A vessel clamp has two aluminium plates, 3 mm thick, under its two halves. The pads that hold the vessel stand on them. Under a pad's pocket the plate is unsupported. Below one pad of each half, its inner edge should be made stiffer from below.

- The plate's inner edge is an arc of 62 mm radius about the vessel's axis.
- Each plate has three M3 threads at 66 mm radius, 45° apart.
- The pad above is 40° long, and its middle lies up to 16° from the middle thread.
- Countersunk screw heads, 9 mm across, lie in the plate at 77 mm radius and must stay free.
- A throat of at least 115 mm must remain for the vessel.
- Worst load: the full vessel's 50 N on one pad.
- Two per clamp, 400 a year.

Strength is not in question: 50 N on a 3 mm plate is little. What helps is a second layer along the free edge, which at least doubles its stiffness and spreads the load sideways past the pocket, to where the clamp's wall comes closer to the edge.

So the shoe is a flat arc, 12 mm wide, from 59 to 71 mm radius. It leaves a throat of 118 mm and stays inside the screw heads. It spans about 113°, and so reaches past the pad on both sides even where the pad sits 16° off the middle.

I cut it by laser from 3 mm aluminium sheet, with round ends and three 3.4 mm clearance holes, all in one pass. Tumbling takes off the burr. One shape serves both plates.

The part in build123d (millimetres):

```python
"""Seat shoe. Stiffens the seat's rim from below."""

import math
from build123d import *

RED_T = 3.04
SHOE_RS = (59, 71)
SHOE_SPAN = 110
SHOE_HOLES = (66, (-45, 0, 45))
CLEAR = {3: 3.4, 4: 4.5, 5: 5.5, 6: 6.6}


def polar(r, bearing, z=0):
    return Vector(r * math.cos(math.radians(bearing)), r * math.sin(math.radians(bearing)), z)


def arc_about(centre, r, first, last):
    return Edge.make_three_point_arc(*[centre + polar(r, first + k * (last - first)) for k in (0, 0.5, 1)])


def shoe_holes(bearing):
    return [polar(SHOE_HOLES[0], bearing + step) for step in SHOE_HOLES[1]]


with BuildPart() as shoe:
    with BuildSketch():
        SlotArc(arc_about(Vector(), sum(SHOE_RS) / 2, 4 - SHOE_SPAN / 2, SHOE_SPAN / 2 - 4), SHOE_RS[1] - SHOE_RS[0])
        with Locations(*shoe_holes(0)):
            Circle(CLEAR[3] / 2, mode=Mode.SUBTRACT)
    extrude(amount=RED_T)

result = shoe.part
```
